When someone tugs the lead of our charging-station tester, the pull must stop in the plug's handle, before the soldered contacts. Design the piece that holds the cable in the lower shell.

The cable is 12 mm across, with a polyurethane sheath round seven cores, some at 230/400 V. Its axis, your datum, lies in the shells' parting plane. Below it a 2.5 mm rib has a saddle of 6.8 mm radius, its floor 4.8 mm under the axis. Two bosses stand 11.5 mm to either side, 6.2 mm across, their tops in that plane, with drafted 2.5 mm pilot holes over 15 mm deep.

Above that plane you have 20 mm radially and 8 mm each way along the cable.

Design for 100 N, as in unplugging by the lead, −10 to 40 °C and damp. The sheath must not be cut. We need 2,000 a year.

The clamp has to hold a 12 mm cable against 100 N without cutting it. It is a bridge with two ears, injection moulded in flame-retardant PA6 with 30% glass, because it lies beside mains cores and the glass limits creep.

The ears sit flat on the bosses, so geometry sets the squeeze. The tooth crests stand 4.8 mm above the axis; with the saddle that leaves 9.6 mm, a squeeze of 20%.

The jaw's radius is 6.8 mm, which leaves the sheath 0.5 mm each side to spread into. Its centre lies 2 mm below the ears' seat, so the core draws straight out. Four grooves leave three flat-topped teeth, 1.2 mm wide and 0.8 mm high at the crown.

The ears are 5 mm thick, the crown at least 4.2 mm. The 3.2 mm holes take 2.9 × 13 mm tapping screws, which reach 8 mm into the bosses. The grip at 100 N is to be tested.

The part in CadQuery (millimetres):

```python
"""Cable clamp."""

import cadquery as cq

SIDES = (-1, 1)
CLAMP_SCREW = 11.5
CLAMP_T = 5
JAW_R, JAW_GAP, JAW_TOOTH = 6.8, 9.6, 0.8  # teeth and saddle bite into the cable's sheath


def pin_hole(d, length):
    return cq.Workplane("YZ").circle(d / 2).extrude(length / 2, both=True)


clamp = (
    cq.Workplane("YZ")
    .circle(JAW_GAP / 2 + 5)
    .extrude(5, both=True)
    .union(cq.Workplane("XY").box(10, 40, 2 * CLAMP_T))
    .cut(pin_hole(2 * JAW_R, 10).translate((0, 0, JAW_GAP / 2 - JAW_R)))
)
outline = cq.Workplane("XY").slot2D(2 * CLAMP_SCREW + 8, 8, 90).extrude(10, taper=1.5)
clamp = clamp.intersect(outline)

for x in (-4.5, -1.5, 1.5, 4.5):  # grooves that leave three teeth
    clamp = clamp.cut(pin_hole(2 * JAW_R, 1.8).translate((x, 0, JAW_GAP / 2 + JAW_TOOTH - JAW_R)))

screw_holes = (
    cq.Workplane("XY")
    .pushPoints([(0, s * CLAMP_SCREW) for s in SIDES])
    .circle(1.6)
    .extrude(10, both=True)
)
clamp = clamp.cut(screw_holes)

result = clamp
```
